- Holds the free end of a motor controller's case on a drone's arm. Two pins locate the case's other end.
- 480 a year.
- Datum: the arm tube's axis; y across, z toward the case, x along the tube from the strap's middle, in mm.
- Tube: carbon, 50 diameter, 2 wall. It must not be drilled here.
- Case: 54 wide, flat underside at z = 28. Two M3 screws come down through it at y = ±22 and reach 6 below that face.
- Room along the tube: a cable opening starts at x = 18, and the case ends at x = -18.
- Load: half of a 0.4 kg case; 10 N at a 5 g landing, plus rotor vibration.
- Rain, and heat from the controller.

The tube can't be drilled, so the strap must grip it. A slit ring with a 50.1 mm bore spreads the squeeze round the thin carbon wall, where a set screw would dent it. One M3 pinch screw closes the 3 mm slit, on the side away from the case.

Toward the case the ring grows into a block as wide as the case, with its flat at 28 mm. Two M3 threads, 8 mm deep, take the case screws. They sit over the shoulders of the ring, where there is metal enough beneath them.

Ten newtons is little, so the ring's wall is 2.5 mm and the strap only 8 mm long. That leaves 14 mm to the cable opening.

The outline is the same right through. The mill profiles it from 6061 plate, and a jig guides the drill for the cross holes. A round cutter can't reach into a sharp inner corner, so the two ears meet the outside of the ring in a 2 mm radius; that still clears the head of the pinch screw by 1 mm.

The part in OpenSCAD (millimetres):

```openscad
// Controller strap. Here x is the brief's y (across), y its z (toward the case), and z its x (along the tube).

$fn = 192;

CLEAR_M3 = 3.4;
MOUNT_BORE = 50.1;
MOUNT_WALL = 2.5;
CASE_W = 54;
CASE_Z = 28;
STRAP_T = 8;
STRAP_SCREW_Y = 22;
STRAP_EAR = 14;
STRAP_PINCH = 32;
STRAP_TAP = 8;
STRAP_ROOT_R = 2;  // where the ears meet the ring: room for a round cutter, and clear of the pinch screw's head
CLAMP_SLIT = 3;

out = MOUNT_BORE / 2 + MOUNT_WALL;
eps = 0.01;

// A block standing on the x axis, its two far corners rounded.
module rounded(width, height, radius) {
    hull() {
        translate([-width / 2, 0])
            square([width, height - radius]);
        for (s = [1, -1])
            translate([s * (width / 2 - radius), height - radius])
                circle(radius);
    }
}

module profile() {
    difference() {
        union() {
            rounded(CASE_W, CASE_Z, 1);
            offset(r = -STRAP_ROOT_R) offset(delta = STRAP_ROOT_R) {
                circle(out);
                mirror([0, 1])
                    rounded(STRAP_EAR, STRAP_PINCH + 5, 1);
            }
        }
        circle(MOUNT_BORE / 2);
        translate([-CLAMP_SLIT / 2, -40])
            square([CLAMP_SLIT, 40]);
    }
}

difference() {
    linear_extrude(STRAP_T, center = true)
        profile();

    // pinch screw: clearance in one ear, thread in the other
    translate([0, -STRAP_PINCH, 0]) {
        rotate([0, -90, 0])
            cylinder(d = CLEAR_M3, h = 8);
        rotate([0, 90, 0])
            cylinder(d = 3, h = 8);
    }

    // case screws
    for (s = [1, -1])
        translate([s * STRAP_SCREW_Y, CASE_Z + eps, 0])
            rotate([90, 0, 0])
                cylinder(d = 3, h = STRAP_TAP + eps);
}
```
